A 12 V motor driver board, round, 35.5 mm across with a 10 mm centre hole, is screwed down in a 36 mm aluminium pocket and must not short against the metal. From the board's centre, two M2 screws pass at radius 7.8, at 190° and 350°. Three steel screw heads lie 0.3 mm under the pocket's floor at radius 9.5, at 30°, 150° and 270°. The board's controller faces the floor and stands in a relief there, 13 wide and 10.4 high with 2 mm corners, centred 11.9 above the centre. No more than 0.4 mm may be spent between board and floor, and 400 sets are built a year.

The board needs an insulating layer that the two screws can clamp flat without creeping much, in under 0.4 mm. A 0.25 mm PET film does that and is stiff enough to lay in place by hand. It is cut by laser, so there is no die to pay for at 400 a year.

The outline follows the board: 35.5 mm across, a 10 mm centre hole and two 2.2 mm screw holes. The film runs unbroken over the three sunk screw heads. The floor round them is 0.3 mm nearer to the board, so a solder joint would touch that first, and the film covers it too.

For the controller I cut the relief's own outline and carry the opening on to the rim. Stopping at the relief's edge, 17.1 from the centre, would leave a strip 0.65 mm wide at most, thinning to nothing at the corners. The open notch also shows at a glance which way round the film goes.

CAD program (build123d, mm):

```python
"""Board film. Insulates the driver board from the pocket's floor and the screws in it."""

from math import cos, radians, sin
from build123d import *

RELIEF = (13, 10.4, 2)
RELIEF_Y = 11.9
BOARD_CIRCLE_R = 7.8
BOARD_SCREW_ANGLES = (190, 350)
M2_CLEAR = 2.2
DRIVER_D = 35.5
DRIVER_HOLE_D = 10
FILM_T = 0.25


def polar(r, angle):
    return r * cos(radians(angle)), r * sin(radians(angle))


BOARD_SCREWS = [polar(BOARD_CIRCLE_R, angle) for angle in BOARD_SCREW_ANGLES]


def film_outline():
    with BuildSketch() as sketch:
        Circle(DRIVER_D / 2)
        Circle(DRIVER_HOLE_D / 2, mode=Mode.SUBTRACT)
        with Locations((0, RELIEF_Y), (0, DRIVER_D / 2)):
            RectangleRounded(*RELIEF, mode=Mode.SUBTRACT)
        with Locations(*BOARD_SCREWS):
            Circle(M2_CLEAR / 2, mode=Mode.SUBTRACT)
    return sketch.sketch


with BuildPart() as part:
    extrude(film_outline(), FILM_T)

result = part.part
```
